- Corner upright of the welded frame of a hydraulic power unit. Heights count from the floor, on the upright's axis.
- Roof: rafters, 40 mm square and centred on the upright, slope at 31°, falling outwards. Their underside crosses the axis at 1,284 mm.
- Rails, all 60 mm square, butt against it: at the floor on two sides and, on the front pair, also with undersides at 520, 600 and 1,130 mm.
- The unit weighs 700 kg dry and is lifted by two eyes at the ridge. If two of the four uprights take it all, each pulls 3.4 kN.
- Outdoors, beside a running 37 kW motor.
- 160 a year.

The frame is welded from sawn lengths, so this is one too: 60 × 60 × 4 mm square tube of S235. It bears lifting well. The pull of 3.4 kN on about 855 mm² is 4 MPa. The eyes pull at the ridge, 325 mm inside the upright's axis, so the rafters bend it too: by 3.4 kN × 325 mm = 1.1 kN m at the very most, which on a section modulus of 14,500 mm³ is 76 MPa. Together that is 80 MPa, a third of the 235 MPa at which S235 yields. The size comes from the rails. With the same 60 mm width, their faces lie flush with the upright's, and every rail meets it in a square butt.

The foot is sawn square and stands on the floor. The top is mitred at 31° so that the rafter lies flat on it. By itself the 40 mm rafter would leave the 52 mm bore open by 6 mm on each side, and damp would rust the tube from within. So a 3 mm plate of the same steel, 60 × 70 mm, closes the whole mouth, welded on all round before the rafter; the open foot stays as the drain. The rafter is welded to the plate right over the tube's inner and outer walls, which take its pull straight on. With the plate, the upright is 1,284 mm long on its axis, 1,302 mm on the side towards the ridge and 1,266 mm on the outside; the tube itself is sawn 3.5 mm shorter.

It has no holes, so one sawn length serves all four corners, turned to face the ridge.

The part in CadQuery (millimetres):

```python
"""Post."""

import math
import cadquery as cq

FRAME_W, BOX, RAFTER, RIDGE, ROOF_ANGLE = 710, (60, 4), (40, 3), 1530, 31
ROOF_T = 2
RIVET_HEAD = 1.5

ROOF_SLOPE = math.tan(math.radians(ROOF_ANGLE))
ROOF_OVER = ROOF_T + RIVET_HEAD + RAFTER[0] / 2
RAFTER_Z = RIDGE - ROOF_OVER / math.cos(math.radians(ROOF_ANGLE))  # a rafter's axis under the ridge
POST_X = (FRAME_W - BOX[0]) / 2
POST_H = RAFTER_Z - RAFTER[0] / 2 / math.cos(math.radians(ROOF_ANGLE)) - POST_X * ROOF_SLOPE

CAP_T = 3  # the plate that closes the mitred top, within the post's length


def mitred_bar(size, radius, height):
    """Rounded square bar along z, its top cut to the roof's slope; height is along the axis."""
    half = size / 2
    return (
        cq.Workplane("XZ")
        .polyline([
            (-half, 0),
            (half, 0),
            (half, height - half * ROOF_SLOPE),
            (-half, height + half * ROOF_SLOPE),
        ])
        .close()
        .extrude(half, both=True)
        .edges("|Z")
        .fillet(radius)
    )


def make_post():
    size, wall = BOX
    bore_h = POST_H - CAP_T / math.cos(math.radians(ROOF_ANGLE))
    return mitred_bar(size, 2 * wall, POST_H).cut(mitred_bar(size - 2 * wall, wall, bore_h))


result = make_post()
```
